Covers the moving cross inside a robot's wrist. Datum: the point where the wrist's axes meet; x is the pitch axis, y the swing axis, z points up the forearm; mm.
- It is fixed to the cross, which swings ±45° about y: M2 threads in a face at z 22, at x 27, y ±6. The cross's side arms reach up to z 9. The plate with the threads, x 25 to 29, narrows from y ±24.6 at z 9 to y ±10 at z 22.
- The pitch drive, 44 across, lies along x inside.
- Forearm covers end at z 38; their mouth should look closed.
- Above, the swing drive's housing comes down to z 42.
- Fork legs: inner faces at y ±25. Hand cheeks: inner faces at x ±29.5.
- A 2.7 mm cable enters from +y and needs slack.
- 100 a year, no load but touch.

Because the hood swings about y, its top is part of a cylinder about that axis. At a radius of 39 it reaches 1 mm into the forearm's mouth and stays 3 mm below the drive above. It is 58 wide, so the curve spans 48° each way, and at 45° of swing there is still hood under the middle of the mouth.

It starts at z 9.3, just over the cross's arms. The front wall ends at y −24.6, 0.4 from the fork leg. The back stops at y 16 and is left open, so the cable has room for its bow. One side has a 44.6 mm cut for the drive, the other a cut for the cross's plate.

Walls of 1.5 mm are enough for a cover. Only beside the screws does it thicken to a block, seated on the cross, with slots open to the side for the heads. Printed PA12 makes this shape in one piece.

The model, in CadQuery:

```python
"""Wrist hood. Swings with the cross and closes the forearm's mouth. The harness comes in at its open back."""

import cadquery as cq

SEAM, PANEL_GAP = 0.3, 0.5  # gaps to the cross and the drive, and to the hand's cheeks
CLEARANCE = {2: 2.4, 2.5: 2.9, 3: 3.4, 4: 4.5, 5: 5.5, 6: 6.6, 8: 9, 10: 11}  # ISO 273
FORK_Y = 25
CHEEK_X = (29.5, 34)
HOOD_R, HOOD_Y, HOOD_T, HOOD_SCREWS = 39, (-24.6, 16), 1.5, ((27, -6), (27, 6))
GEAR_D, PLATE = 40, 4  # gear unit's outside, mounting plate
SEAT_T = 2

d = GEAR_D + 4
half, seat = CHEEK_X[0] - PANEL_GAP, d / 2

# The room inside, less the block that takes the screws
room = (
    cq.Workplane("XZ", origin=(0, HOOD_Y[1], 0))
    .circle(HOOD_R - HOOD_T)
    .extrude(HOOD_Y[1] - HOOD_Y[0] - HOOD_T)
    .intersect(cq.Workplane("XY").box(2 * (half - HOOD_T), 2 * HOOD_R, 2 * HOOD_R))
    .cut(
        cq.Workplane("XY", origin=(half - 3, 0, seat))
        .rect(6, 20)
        .extrude(HOOD_R - seat)
    )
)

# The shell
hood = (
    cq.Workplane("XZ", origin=(0, HOOD_Y[1], 0))
    .circle(HOOD_R)
    .extrude(HOOD_Y[1] - HOOD_Y[0])
    .intersect(
        cq.Workplane("XY", origin=(0, 0, 9 + SEAM))
        .box(2 * half, 2 * HOOD_R, HOOD_R, centered=(True, True, False))
    )
    .cut(room)
)

# Openings for the mounting plate and the drive
plate_opening = (
    cq.Workplane("YZ", origin=(half - PLATE - SEAM, 0, 0))
    .polyline([
        (FORK_Y + 1, 0), (FORK_Y + 1, 9), (11, seat),
        (-11, seat), (-FORK_Y - 1, 9), (-FORK_Y - 1, 0),
    ])
    .close()
    .extrude(PLATE + SEAM)
)
drive_opening = (
    cq.Workplane("YZ", origin=(-half, 0, 0))
    .circle(d / 2 + SEAM)
    .extrude(half)
)
hood = hood.cut(plate_opening).cut(drive_opening)

# Screw holes, and slots for the heads that open to the side
holes = (
    cq.Workplane("XY", origin=(0, 0, seat))
    .pushPoints(HOOD_SCREWS)
    .circle(CLEARANCE[2] / 2)
    .extrude(HOOD_R - seat)
)
head_slots = (
    cq.Workplane("XY", origin=(0, 0, seat + SEAT_T))
    .pushPoints([((x + half + 1) / 2, y) for x, y in HOOD_SCREWS])
    .slot2D(half + 1 - HOOD_SCREWS[0][0] + 2 * 2.2, 2 * 2.2)
    .extrude(HOOD_R - seat - SEAT_T)
)

result = hood.cut(holes).cut(head_slots)
```
